- Top shell of a small folding quadcopter. It closes the body, holds the battery in, guides the power button and seats a plug-in sensor pod.
- Datum: centreline, y = 0 on the pod's axis, nose at -y, z = 0 on the seam with the tray.
- Fixing points, reached from below: (±20.7, -51.5) at z 1.3; (±18.2, 52.6) at z -3.2.
- Pod plug: 14.1 x 7.9, rear corners cut off, tip z 7.1; its 15.4 x 9.2 shoulder rests at z 12.1.
- Button: 9.2 square at y -33.7; its 11.2 flange tops out at z 11.9.
- Battery: 30 wide, top z 3.6, leaves by the tail. Latch barb: 8 wide, rear face y 44.4, top z 5.3, drops about 0.8 to release. Thumb pad: 16 wide, y 46.6 to 53.8.
- Light bar: 7.5 high, centred on the seam, round the nose to y -49.2.
- Belly cover: meets the shell's lower edge at z -24, from y 26 to the tail.
- Board parts below reach z 10.2.
- 100,000 a year; visible, handled daily.

Everything here hangs from one visible skin, so the functions go on its inside. It is an ABS moulding with walls of about 1 mm, sprayed grey.

Two rails end 0.4 mm above the battery and hold it down from the mouth on. A cross rib catches the latch barb: it stands 0.5 mm behind the barb and overlaps it by 0.7 mm. A drop of 0.8 mm frees the barb with only 0.1 mm to spare, to be tested.

The pod's socket leaves 0.06 mm round the plug and copies its cut corners, so the pod can't go in backwards. The button's opening is 9.5 mm square. The rim round it ends 0.4 mm above the flange, which keeps the button captive without pressing the switch.

Four bosses, 3.6 mm at their tips, have 1.3 mm pilots 7 mm deep for self-tapping screws. Seven 1.1 mm vent holes sit in the nose recess.

The part in CadQuery (millimetres):

```python
"""Canopy. Heights here are 41.2 more than in the brief: the seam with the tray is at z = 41.2."""

import math
import cadquery as cq


def both_sides(half):
    """A symmetric outline from its +x half, listed from front to back."""
    return [*half, *((-p[0], *p[1:]) for p in reversed(half) if p[0])]


def pairs(*places):
    """Each place and its mirror image."""
    return [(side * x, y) for x, y in places for side in (1, -1)]


def oblong(width, length, radius=0, x=0, y=0):
    return [(x + i * width / 2, y + j * length / 2, radius) for i, j in ((1, -1), (1, 1), (-1, 1), (-1, -1))]


WALL, RIB, DRAFT, PLAY = 1.0, 1.0, 1.0, 0.1
BOSS_DRAFT, CANOPY_RIB = 0.6, 0.95
LARGE_PILOT = 1.3
LARGE_BOSS = 3.6
SEAM_Z = 41.2
HIP_Z = 17.2
SKIRT_Z = 30
NOSE_PLAN = [(0, -78), (7, -77.7), (13.5, -76.7), (19.6, -73.7), (24, -67.6), (26.7, -59.5), (28.4, -50.5), (30, -39.5), (30.9, -27.5), (31.2, -15.4)]
SHOULDER_END, SHOULDER_R, NOSE_DRAFT = (16, -1), 2.5, 1.5
BROW_R = 0.8
DOME_R = 55
CREASE = 1.2
SCOOP_X = 37
CROWN_ROWS = [
    (-82, 48.2, 32, 35, 36.6, 35.1), (-74, 50.9, 32, 35, 39.3, 37.8), (-66, 52.8, 32, 35, 41.2, 39.7), (-58, 54.1, 32, 35, 42.5, 41.0),
    (-50, 54.9, 31, 34, 43.7, 42.0), (-42, 55.3, 27, 31.5, 44.6, 42.6), (-34, 55.4, 21, 27.5, 45.4, 43.0), (-26, 55.2, 16.4, 24.5, 45.9, 43.2),
    (-18, 55.0, 13.7, 23.5, 46.3, 43.2), (-10, 54.7, 12.9, 23, 46.8, 43.1), (0, 54.2, 12.7, 23, 47.2, 42.9), (14, 53.5, 12.7, 23, 46.8, 42.4),
    (30, 52.6, 12.8, 23, 46.0, 41.6), (46, 51.5, 12.9, 23, 44.9, 40.6), (60, 50.2, 13, 23, 43.6, 39.5)]
SHOULDER_RIB, RIB_RISE, RIB_SLOPE = [(50, -43), (50, 40), (24, 40), (10, -15, 10)], 1.1, 35
HIP_ROWS = [(HIP_Z - 1, 22.1, 22, 31.6, 37.2, 57.6, 4.5), (23, 21.9, 22, 31.4, 37.4, 57.4, 4.5)]
FLANK_ROWS = [HIP_ROWS[1], (27, 21.8, 22, 27.8, 37.6, 57.3, 4.5), (33, 21.6, 22, 25.4, 37.8, 57.1, 4.5), (41, 21, 22, 23.4, 38, 56.6, 4.5),
              (47.5, 19.6, 22, 20.3, 38.2, 55.8, 4.5), (57, 13.6, 22, 14.2, 38.4, 53.4, 4.5)]
FLANK_BLEND = 4
SKIRT_LINE = [(-90, SEAM_Z), (-3.5, SEAM_Z), (3, SKIRT_Z), (17, SKIRT_Z), (26, HIP_Z), (70, HIP_Z)]
RECESS_PLAN, RECESS_FLOOR, RECESS_SLOPE = [(15.2, -80), (7.4, -62, 1.2)], ((-77.5, 48.8), (-62, 51.6)), 40
VENT_COUNT, VENT_PITCH, VENT_D, VENT_Y = 7, 1.95, 1.1, -61.2
BAR_H = 7.5
BAR_END_Y = -49.2
BUTTON_Y = -33.7
BUTTON_W = 9.2
BUTTON_R = 3.8
STALK_W = 15.4
STALK_L = 9.2
STALK_Z = 53.3
LATCH_PAD_W = 16
LATCH_PAD_Y = (46.6, 53.8)
NOSE_SCREWS = pairs((20.7, -51.5))
NOSE_BOSS_Z = 42.5
TAIL_SCREWS = pairs((18.2, 52.6))
TAIL_BOSS_Z = 38
CANOPY_PILOT_L = 7
TAIL_Y = 57
RAIL_X = 9.6
RAIL_Y = 24
RAIL_Z = 45.2
KEY_FLANGE_Z = 53.5
PACK_W = 30
PACK_Z1 = 44.8
BARB_Y = 44.4
CATCH_Z = 45.8
CATCH_PLAY = 0.5
SEAT_Z = 49.9
PLUG_Z = 48.3
PLUG_STEP = 0.6
PLUG_KEY = 2.2
PLUG_PLAN = both_sides([(STALK_W / 2, -STALK_L / 2, 1.2), (STALK_W / 2, STALK_L / 2 - PLUG_KEY, 1.2), (STALK_W / 2 - PLUG_KEY, STALK_L / 2, 1.2)])


def slope(degrees):
    return math.tan(math.radians(degrees))


def corners_of(points):
    """Each corner of a closed outline with the directions into and out of it, and its radius."""
    for a, b, c in zip([points[-1], *points], points, [*points[1:], points[0]]):
        here = cq.Vector(b[:2])
        yield here, (here - cq.Vector(a[:2])).normalized(), (cq.Vector(c[:2]) - here).normalized(), b[2] if len(b) > 2 else 0


def inset(points, by):
    """An anticlockwise outline moved inward."""
    moved = []
    for here, into, out, radius in corners_of(points):
        here = here + cq.Vector(-(into.y + out.y), into.x + out.x) * (by / (1 + into.dot(out)))
        moved.append((here.x, here.y, radius and max(radius - math.copysign(1, into.cross(out).z) * by, 0.3)))
    return moved


def outline(points, z=0):
    """The wire through an outline's corners, each rounded by its radius."""
    ends, edges = [], []
    for here, into, out, radius in corners_of(points):
        here = here + cq.Vector(0, 0, z)
        back = radius * math.tan(into.getAngle(out) / 2)
        ends.append((here - into * back, here + out * back, into, radius))
    for (start, end, into, radius), following in zip(ends, [*ends[1:], ends[0]]):
        if radius:
            edges.append(cq.Edge.makeTangentArc(start, into, end))
        edges.append(cq.Edge.makeLine(end, following[0]))
    return cq.Wire.assembleEdges(edges)


def prism(points, z0, z1, draft=DRAFT):
    """An outline at z0, drawn up or down to z1 and narrowing by its draft."""
    return cq.Solid.makeLoft([outline(points, z0), outline(inset(points, abs(z1 - z0) * slope(draft)), z1)], True)


def beneath(line, depth=-60):
    """All that lies under a line of the side view."""
    profile = [(line[0][0], depth), (line[-1][0], depth), *reversed(line)]
    return cq.Workplane("YZ").polyline(profile).close().extrude(60, both=True)


def rib(x0, x1, y0, y1, tip_z, root_z):
    """A rib of that size at its tip, thickening toward its root."""
    return prism(oblong(abs(x1 - x0), y1 - y0, 0, (x0 + x1) / 2, (y0 + y1) / 2), tip_z, root_z, -BOSS_DRAFT)


def bosses(places, d, tip_z, root_z):
    """Posts of diameter d at their tips."""
    length = root_z - tip_z
    return [cq.Solid.makeCone(d / 2, d / 2 + length * slope(BOSS_DRAFT), length, cq.Vector(x, y, tip_z)) for x, y in places]


def holes(places, d, z0, z1):
    """Plain holes, each formed by a pin."""
    return cq.Workplane("XY", origin=(0, 0, z0)).pushPoints(places).circle(d / 2).extrude(z1 - z0)


def nose_outline(by, z):
    """Plan of nose and shoulders, moved inward."""
    half = inset(both_sides([*NOSE_PLAN, SHOULDER_END]), by)[: len(NOSE_PLAN) + 1]
    curve = [cq.Vector(-x, y, z) for x, y, _ in half[-2:0:-1]] + [cq.Vector(x, y, z) for x, y, _ in half[:-1]]
    left, right = cq.Vector(half[-1][0], half[-1][1], z), cq.Vector(-half[-1][0], half[-1][1], z)
    nose, radius = cq.Edge.makeSpline(curve), max(SHOULDER_R - by, 0.3)

    # the shoulder's arc touches the curve where its centre is one radius from the straight edge
    corner = curve[-1]
    along = (left - corner).normalized()
    inward = cq.Vector(-along.y, along.x, 0)
    low, high = 0.9, 1.0
    for _ in range(40):
        touch = (low + high) / 2
        tangent = nose.tangentAt(touch)
        centre = nose.positionAt(touch) + cq.Vector(-tangent.y, tangent.x, 0) * radius
        if (centre - corner).dot(inward) > radius:
            low = touch
        else:
            high = touch
    foot = centre - inward * radius
    other_foot = cq.Vector(-foot.x, foot.y, z)

    nose = nose.trim(nose.paramAt(1 - touch), nose.paramAt(touch))
    return cq.Wire.assembleEdges([
        nose,
        cq.Edge.makeTangentArc(nose.endPoint(), tangent, foot),
        cq.Edge.makeLine(foot, left),
        cq.Edge.makeLine(left, right),
        cq.Edge.makeLine(right, other_foot),
        cq.Edge.makeTangentArc(other_foot, other_foot - right, nose.startPoint()),
    ])


def nose_prism(by, z1, z0=SEAM_Z, draft=NOSE_DRAFT):
    """The nose from z0 to z1, narrowing away from the seam."""
    way = slope(draft) * math.copysign(1, z1 - SEAM_Z)
    return cq.Solid.makeLoft([nose_outline(by + way * (z - SEAM_Z), z) for z in (z0, z1)], True)


def crown(drop=0):
    """The canopy's top: a dome that turns at a soft crease into the hollow scoops at its sides."""
    sections = []
    for y, crest, crease_x, hollow_x, hollow_z, end_z in CROWN_ROWS:
        a, top = crease_x - CREASE, crest - drop
        rim = cq.Vector(a, y, top - a * a / (2 * DOME_R))
        corner = rim + cq.Vector(CREASE, 0, -CREASE * a / DOME_R)
        hollow, end = cq.Vector(hollow_x, y, hollow_z - drop * 1.2), cq.Vector(SCOOP_X, y, end_z - drop)
        start, foot = corner + (hollow - corner).normalized() * CREASE, cq.Vector(SCOOP_X, y, 0)
        half = [(rim, corner, start), (start, hollow, end), (end, foot)]
        other = [[cq.Vector(-p.x, y, p.z) for p in reversed(curve)] for curve in reversed(half)]
        curves = [(other[-1][-1], cq.Vector(0, y, top + a * a / (2 * DOME_R)), rim), *half, (foot, other[0][0]), *other]
        sections.append(cq.Wire.assembleEdges([cq.Edge.makeBezier(list(c)) if len(c) > 2 else cq.Edge.makeLine(*c) for c in curves]))
    return cq.Solid.makeLoft(sections)


def ribbed_crown(drop=0):
    """The top with the raised, swept-back bands over the front hinges."""
    top = crown(drop)
    return (
        cq.Workplane(obj=prism(inset(SHOULDER_RIB, drop * 1.5), SEAM_Z + 2 - drop, 55 - drop, RIB_SLOPE))
        .mirror("YZ", union=True)
        .intersect(top.moved(cq.Location(cq.Vector(0, 0.5, RIB_RISE))))
        .union(top)
    )


def flank_outline(row, by):
    z, waist, flare_y, hip, hip_y, tail_y, radius = row
    blend = FLANK_BLEND / math.tan(math.atan2(hip - waist, hip_y - flare_y) / 2)
    return outline(inset(both_sides([(waist, -20), (waist, flare_y, blend), (hip, hip_y, blend * 0.6), (hip, tail_y, radius)]), by), z - by / 2)


def recess(drop=0):
    """The wedge-shaped hollow in the top of the nose."""
    (y0, z0), (y1, z1) = RECESS_FLOOR
    tilt = math.degrees(math.atan2(z1 - z0, y1 - y0))
    plan = inset([(x, y - y1, *r) for x, y, *r in both_sides(RECESS_PLAN)], -drop / 2)
    return prism(plan, 0, 5, -RECESS_SLOPE).moved(cq.Location(cq.Vector(0, y1, z1 - drop), cq.Vector(1, 0, 0), tilt))


def canopy_body(by=0):
    """The canopy as one solid; with `by`, the room inside a wall of that thickness, and a little more for its slopes."""
    side, top = by * 1.12, by * 1.15
    body = (
        cq.Workplane(obj=cq.Solid.makeLoft([flank_outline(row, side) for row in FLANK_ROWS]))
        .union(cq.Solid.makeLoft([flank_outline(row, side) for row in HIP_ROWS], True))
        .union(nose_prism(side, 58, SEAM_Z - 3.2))
        .intersect(ribbed_crown(top))
    )
    if not by:
        nose_wall = body.faces().filter(lambda f: abs(f.normalAt().z) < 0.1).sort(lambda f: f.BoundingBox().ymin)[0]
        body = nose_wall.edges().filter(lambda e: e.BoundingBox().zmin > SEAM_Z).fillet(BROW_R)
    return body.cut(recess(top))


def mirrored(*solids):
    """Each solid and its mirror image on the other side."""
    return [copy for solid in solids for copy in (solid, solid.mirror("YZ"))]


def bar_window(grow=0):
    """Side view of the light bar, with its round ends."""
    height = BAR_H + 2 * grow
    return (
        cq.Workplane("YZ")
        .center(BAR_END_Y + grow - 25, SEAM_Z)
        .rect(50, height)
        .extrude(40, both=True)
        .edges("|X")
        .fillet(height / 2 - 0.05)
    )


def button_plan(grow=0):
    return inset(oblong(BUTTON_W, BUTTON_W, BUTTON_R, 0, BUTTON_Y), -grow)


def pod_plug(grow=0):
    """The tapered end of the pod's stalk, which shrouds its pins. Its rear corners are cut off, so that it enters one way round only."""
    return prism(inset(PLUG_PLAN, PLUG_STEP - grow), STALK_Z + 0.5, PLUG_Z)


def pod_land():
    return prism(oblong(STALK_W + 2 * PLAY, STALK_L + 2 * PLAY, 0.6), STALK_Z, 58, -DRAFT)


def tail_notches():
    """Openings of the canopy for the battery and for its latch pad."""
    return [prism(oblong(PACK_W + 0.5, 20, 0, 0, TAIL_Y + 4), PACK_Z1 + 0.3, HIP_Z - 2, -BOSS_DRAFT),
            prism(oblong(LATCH_PAD_W + 0.6, 24, 1.8, 0, LATCH_PAD_Y[0] + 11.7), 56, PACK_Z1 - 1, -BOSS_DRAFT)]


def make_canopy():
    catch_y = BARB_Y + CATCH_PLAY
    inner = (
        cq.Workplane()
        .add(bosses(NOSE_SCREWS, LARGE_BOSS, NOSE_BOSS_Z, 56))
        .add(bosses(TAIL_SCREWS, LARGE_BOSS, TAIL_BOSS_Z, 52))
        .add([rib(x - CANOPY_RIB / 2, x + CANOPY_RIB / 2, y, TAIL_Y + 1, TAIL_BOSS_Z + 0.5, 52) for x, y in TAIL_SCREWS])
        .add(prism(button_plan(CANOPY_RIB + 0.25), KEY_FLANGE_Z, 57, -DRAFT))
        .add(prism(inset(oblong(STALK_W, STALK_L, 1.2), -0.5), SEAT_Z, 57, -DRAFT))
        .add(rib(-RAIL_X - 0.5, RAIL_X + 0.5, catch_y, catch_y + RIB, CATCH_Z, 54))
        .add(mirrored(rib(RAIL_X, RAIL_X + CANOPY_RIB, RAIL_Y, TAIL_Y + 1, RAIL_Z, 55)))  # they hold the pack down from the mouth on
        .combine()
        .intersect(canopy_body(WALL / 2))
    )
    vents = (
        cq.Workplane("XY", origin=(0, VENT_Y, 52))
        .rarray(VENT_PITCH, 1, VENT_COUNT, 1)
        .circle(VENT_D / 2)
        .extrude(3, both=True)
    )
    canopy = canopy_body().cut(canopy_body(WALL)).cut(beneath(SKIRT_LINE)).cut(bar_window(PLAY / 2))
    for notch in tail_notches():
        canopy = canopy.cut(notch)
    return (
        canopy.union(inner)
        .cut(prism(button_plan(0.15), 57, KEY_FLANGE_Z - 1, 0))
        .cut(pod_land())
        .cut(pod_plug())
        .cut(vents)
        .cut(holes(NOSE_SCREWS, LARGE_PILOT, NOSE_BOSS_Z, NOSE_BOSS_Z + CANOPY_PILOT_L))
        .cut(holes(TAIL_SCREWS, LARGE_PILOT, TAIL_BOSS_Z, TAIL_BOSS_Z + CANOPY_PILOT_L))
    )


result = make_canopy()
```
